This part hangs a carrier's steered wheel unit in the chassis and holds its steering motor. Datum: steering axis; x across, y rearward, in mm.

- Slewing ring below: hub spigot 60; ten M5 on 97, heads sunk, as a sensor covers them.
- Motor cup: spigot 70 at (−74.1, −104.4); four M5 on 81.
- Chassis: M8 at x ±150, y −125, −60, 100; 6 mm dowels at (−150, 65), (150, −92). Uprights 342 apart.
- Battery posts, M6: (±112, −40), (±112, 105).
- Stop pins, 10: (±94.3, −26.8). Switches, M12: (±97.5, −10.2).
- Sensor, M3: (±12, 62). Cable pan, M5: (±97, 80), (0, −88). Clips, M5: (−144, −92), (−144, 28).
- Gear teeth below, radius 112, greased from above.
- Load: 1.5 kN up, 250 N m tilting.
- 120 a year.

Nearly everything here is a hole at a given place, so the part is a flat S235 plate, 328 x 282 x 10. A laser cuts the blank, and the fits are then milled in one setting: the 60 and 70 bores, the stop pins' seats and the dowel holes. This keeps pinion and gear at their right distance.

One dowel has a round hole and the other a short slot along the line between them, so small errors in their spacing do not jam the plate.

The ring's screws are sunk 5.4, which hides their heads and leaves 4.6 of steel beneath. A window 110 x 44 in front opens on the gear's teeth.

Across the motor cup's bore and two of its screws, at x −74, 202 mm of width remain. Wheel load and tilting give 120 N m there, 36 N/mm².

The model, in FreeCAD:

```python
"""Drive plate."""

import math
import FreeCAD as App
import Part
from FreeCAD import Vector

STEER_STOP = 100
STEER_SWITCH = 96
MODULE = 2
TURNTABLE_TEETH = 112
STEER_TEETH = 16
SLEW_INNER = 97
SLEW_HOLES = 10
DRIVE_PLATE_T = 10
SLEW_SINK = 5.4
PLATE_BOLTS = [(x, y) for x in (-150, 150) for y in (-125, -60, 100)]  # from the steering axis
PLATE_DOWELS, READER_SCREWS = [(-150, 65), (150, -92)], [(-12, 62), (12, 62)]
CHARGE_LANE, CHARGE_CLIP_YS = -131, (-92, 28)  # the charging leads on the drive plate
STEER_PINION_WAY = 73 * 360 / TURNTABLE_TEETH  # the pinion stands off the turntable's 73rd tooth
STEER_CENTRES, DOG_R, DOG_D, DOG_SEAT = MODULE * (TURNTABLE_TEETH + STEER_TEETH) / 2, 98, 10, 9.98  # stop dog
HUB_SPIGOT = 60
CUP_D = 70
CUP_PCD = 81
PAN_SHIFT = 24
PAN_LEG_PCD = 224
TRAY_POSTS = [(x, y) for x in (-112, 112) for y in (-40, 105)]  # from the steering axis
EASE = 0.5
CLEARANCE = {3: 3.4, 4: 4.5, 5: 5.5, 6: 6.6, 8: 9}
DOWEL_SLIP = 6.02
COUNTERBORE = {5: 9.5, 6: 11}
CLIP_REACH = 8
Z = Vector(0, 0, 1)
SIDES = (-1, 1)


def polar(radius, degrees):
    return radius * math.cos(math.radians(degrees)), radius * math.sin(math.radians(degrees))


def ring_of(pcd, count, first=0):
    return [polar(pcd / 2, first + k * 360 / count) for k in range(count)]


def disc(d, z0, z1, points=((0, 0),)):
    """Cylinders along z at the given points."""
    return [Part.makeCylinder(d / 2, z1 - z0, Vector(x, y, z0)) for x, y in points]


def lead_in(d, points, z, inward):
    """Chamfers at the mouths of bores."""
    return [Part.makeCone(d / 2 + EASE, d / 2, EASE, Vector(x, y, z), inward) for x, y in points]


def outline(*corners):
    """A face through corners (x, y, radius)."""
    points, marks = [Vector(x, y, 0) for x, y, _ in corners], []
    for k, (_, _, radius) in enumerate(corners):
        here = points[k]
        a = (points[k - 1] - here).normalize()
        b = (points[(k + 1) % len(points)] - here).normalize()
        half = math.acos(max(-1, a.dot(b))) / 2
        reach = radius / math.tan(half)
        middle = here + (a + b).normalize() * (radius * (1 / math.sin(half) - 1))
        marks.append((here + a * reach, middle, here + b * reach))
    edges = []
    for k, m in enumerate(marks):
        edges.append(Part.LineSegment(marks[k - 1][-1], m[0]).toShape())
        edges.append(Part.Arc(*m).toShape())
    return Part.Face(Part.Wire(edges))


def mirrored(*corners):
    """The corners of a right half, followed by those of the left."""
    return [*corners, *[(-c[0], *c[1:]) for c in reversed(corners)]]


def clip_screw(bundle):
    """From a P-clip's bundle to its screw."""
    return bundle / 2 + CLIP_REACH


STEER_PINION_AT = polar(STEER_CENTRES, STEER_PINION_WAY)
STOP_PINS = [polar(DOG_R, 90 + s * (STEER_STOP + 2 * math.degrees(math.asin(DOG_D / 2 / DOG_R)))) for s in SIDES]
STEER_SWITCHES = [polar(DOG_R, 90 - s * STEER_SWITCH) for s in SIDES]
CUP_HOLES = ring_of(CUP_PCD, 4)
SLEW_INNER_HOLES = ring_of(SLEW_INNER, SLEW_HOLES)
PAN_LEGS = [(x, PAN_SHIFT + y) for x, y in ring_of(PAN_LEG_PCD, 3, 30)]


def dowel_slot(dowels):
    """The second dowel of a pair only clocks its piece."""
    (x0, y0), (x1, y1) = dowels
    r = DOWEL_SLIP / 2
    slot = Part.Wire([
        Part.LineSegment(Vector(-1, -r, 0), Vector(1, -r, 0)).toShape(),
        Part.Arc(Vector(1, -r, 0), Vector(1 + r, 0, 0), Vector(1, r, 0)).toShape(),
        Part.LineSegment(Vector(1, r, 0), Vector(-1, r, 0)).toShape(),
        Part.Arc(Vector(-1, r, 0), Vector(-1 - r, 0, 0), Vector(-1, -r, 0)).toShape(),
    ])
    solid = Part.Face(slot).extrude(Z * DRIVE_PLATE_T)
    turn = App.Rotation(Z, math.degrees(math.atan2(y1 - y0, x1 - x0)))
    return solid.transformed(App.Placement(Vector(x1, y1, 0), turn).toMatrix())


def through(d, points):
    return disc(d, 0, DRIVE_PLATE_T, points)


plate = outline(*mirrored((164, -156, 12), (164, 70, 10), (161, 126, 12))).extrude(Z * DRIVE_PLATE_T)

# window for greasing the teeth
window = outline(*[(70 + x * 110 / 2, -104 + y * 44 / 2, 12) for x, y in ((-1, -1), (1, -1), (1, 1), (-1, 1))])
holes = [window.extrude(Z * DRIVE_PLATE_T)]
holes += through(HUB_SPIGOT, [(0, 0)])
holes += through(CUP_D, [STEER_PINION_AT])
holes += through(5, [(STEER_PINION_AT[0] + x, STEER_PINION_AT[1] + y) for x, y in CUP_HOLES])  # M5
holes += through(CLEARANCE[5], SLEW_INNER_HOLES)
holes += through(CLEARANCE[8], PLATE_BOLTS)
holes += through(CLEARANCE[6], TRAY_POSTS)
holes += through(DOWEL_SLIP, PLATE_DOWELS[:1])
holes.append(dowel_slot(PLATE_DOWELS))
holes += through(5, [(CHARGE_LANE - clip_screw(10), y) for y in CHARGE_CLIP_YS] + PAN_LEGS)  # M5
holes += through(DOG_SEAT, STOP_PINS)
holes += through(12.4, STEER_SWITCHES)
holes += through(3, READER_SCREWS)  # M3
plate = plate.cut(holes)

mouths = disc(COUNTERBORE[5], DRIVE_PLATE_T - SLEW_SINK, DRIVE_PLATE_T, SLEW_INNER_HOLES)
mouths += lead_in(HUB_SPIGOT, [(0, 0)], 0, Z)
mouths += lead_in(CUP_D, [STEER_PINION_AT], DRIVE_PLATE_T, -Z)
mouths += lead_in(DOWEL_SLIP, PLATE_DOWELS[:1], 0, Z)
mouths += lead_in(DOG_SEAT, STOP_PINS, 0, Z)
plate = plate.cut(mouths)

result = plate.removeSplitter()
Part.show(result)
```
